If a welding positioner's controller fails, an arm on its tilting cradle must be caught 95 degrees from upright, on either side. This piece stands on the inner face of a 20 mm steel upright and backs a bought polyurethane pad, 55 × 30 × 20 mm. Measured along the arm's centre line at 95 degrees, the pad's middle lies 145.5 mm from the tilt axis. It is 28 mm from the upright's face, with its 55 mm side parallel to that line and its back 40 mm beyond the line. Two M6 screws, 30 mm apart, stand 10 mm out of that back. The arm strikes with 48 kN. A bearing housing and its machined face fill a radius of 120 mm round the axis, and webs stand 175 mm to either side of it. A year's machines take 300.

With 48 kN pushing along the upright, a screwed-on stop could slip. A plain block welded to the upright cannot, so I saw it from bright S355 bar and weld it on.

The face behind the pad is 55 mm long, as the pad is. The block is 43 mm deep from the upright, which brings it flush with the pad's far edge, so the pad is backed over its whole width.

It is 50 mm long in the direction of the blow. The force acts 28 mm from the upright, so the block's own steel at the root sees 48,000 × 28 / (55 × 50² / 6) = 59 MPa in bending. The weld sees more. I lay an 8 mm fillet, 5.6 mm in the throat, along each 55 mm edge of the foot: 48,000 × 28 / 50 / (55 × 5.6) = 87 MPa from bending and 48,000 / (2 × 55 × 5.6) = 78 MPa from shear, together 117 MPa, where a fillet on the upright's S235 may carry about 208. The block's nearest corner stays about 125 mm from the axis, and the fillet, stopped at the block's end, about 122 mm, clear of the housing.

Two blind M6 threads, 12 mm deep, take the pad's screws, so a crushed pad is changed without touching the weld.

The part in OpenSCAD (millimetres):

```openscad
// Stop block. Origin in the middle of the pad's seat; y points to the upright.

$fn = 96;
eps = 0.01;

PITCH = 1;        // M6
CORE = 5;
CHIP_ROOM = 2.5;  // pitches of core hole under a blind thread

STOP_L = 55;
STOP_H = 50;
STOP_T = 43;
PAD_W = 30;
PAD_FLOOR = 6;
PAD_BOLT_M = 6;
PAD_BOLT_LENGTH = 16;
PAD_BOLT_SPOTS = [[-15, 0], [15, 0]];

// A blind thread runs two pitches past the screw's tip.
PAD_THREAD = ceil(PAD_BOLT_LENGTH - PAD_FLOOR + 2 * PITCH);

// Blind holes down from the face at z = 0.
module holes(spots, diameter, depth) {
    for (p = spots)
        translate([p[0], p[1], -depth])
            cylinder(d = diameter, h = depth + eps);
}

module tapped(spots, m, depth) {
    holes(spots, m, depth);
    holes(spots, CORE, depth + ceil(CHIP_ROOM * PITCH));
}

difference() {
    translate([-STOP_L / 2, -PAD_W / 2, -STOP_H])
        cube([STOP_L, STOP_T, STOP_H]);
    tapped(PAD_BOLT_SPOTS, PAD_BOLT_M, PAD_THREAD);
}
```
